At the end of a riveting line an air cylinder draws each finished caster, up to 150 g, off the anvil by its steel swivel race. This part sits on the cylinder's rod and holds a disc magnet, 12 mm in diameter and 5 mm thick, which does the gripping.

Positions along the rod, drawn in, from the front face of a fixed stripper plate:
- The plate is 12 mm thick, with an 18 mm hole that the part passes through. It must hold the caster back so that the magnet lets go.
- The rod's end, thread M8, is at 24 mm.
- The cylinder's mount begins at 40 mm; a 4 mm lock nut goes in front of it.

The stroke is 100 mm at 300 mm/s, every 3 s, and the part meets steel at its end. 40 a year.

The magnet must pull on the caster and on nothing else, so the holder is 6061 aluminium. A steel one would lead part of the field round the magnet's rim.

It is a piece of 16 mm drawn bar, with 1 mm of play all round in the stripper's hole. At 24 mm long its face ends 8 mm behind the stripper's front. The caster is stopped there while the magnet draws away from it.

One end has a recess of 12.1 x 5.3 mm for the glued magnet. The other has an M8 thread that takes 8 mm of the rod, one diameter. Its tap hole is 13 mm deep, which leaves 5.7 mm of solid metal behind the recess. The lathe makes it all, including the 0.5 mm chamfers that lead it into the stripper.

The recess is 0.3 mm deeper than the magnet, because the part meets steel 1200 times an hour. In a recess of 5 mm the magnet would lie flush at best, and the glue under it would lift it proud. It is brittle and would chip. With 0.1 mm of glue it lies 0.2 mm back, and the aluminium rim takes the blow. The gap costs a little pull, but the magnet still holds far more than the caster's weight of 1.5 N.

The part in FreeCAD (millimetres):

```python
"""Puller. The origin is the middle of the magnet's end, which lies 8 mm behind the stripper's front when drawn in; z runs towards the cylinder."""

import FreeCAD as App
import Part
from FreeCAD import Vector

UP = Vector(0, 0, 1)
DOWN = Vector(0, 0, -1)
ORIGIN = Vector(0, 0, 0)
PITCH = {3: 0.5, 4: 0.7, 5: 0.8, 6: 1, 8: 1.25, 10: 1.5, 12: 1.75, 16: 2, 20: 2.5}  # ISO 261
LEAD_IN = 0.5

MAGNET_D = 12
MAGNET_T = 5
MAGNET_ROOM = 0.3  # 0.1 of glue, and 0.2 that the magnet lies behind the rim, which takes the blow
PULLER_D = 16
PULLER_L = 24
OUT_ROD = 8


def bore(shape, point, way, d, depth):
    """Cuts a hole that runs from point along way."""
    return shape.cut(Part.makeCylinder(d / 2, depth, point, way))


def blind_thread(shape, point, way, d, length):
    """The thread runs two pitches past the screw, the tap drill two more."""
    pitch = PITCH[d]
    shape = bore(shape, point, way, d, length + 2 * pitch)
    return bore(shape, point, way, round(d - pitch, 1), length + 4 * pitch)


def bar(d, length):
    """Round bar with both ends chamfered."""
    rod = Part.makeCylinder(d / 2, length)
    rims = [e for e in rod.Edges if isinstance(e.Curve, Part.Circle)]
    return rod.makeChamfer(LEAD_IN, rims)


puller = bar(PULLER_D, PULLER_L)
puller = bore(puller, ORIGIN, UP, MAGNET_D + 0.1, MAGNET_T + MAGNET_ROOM)
puller = blind_thread(puller, Vector(0, 0, PULLER_L), DOWN, OUT_ROD, OUT_ROD)

result = puller
Part.show(result)
```
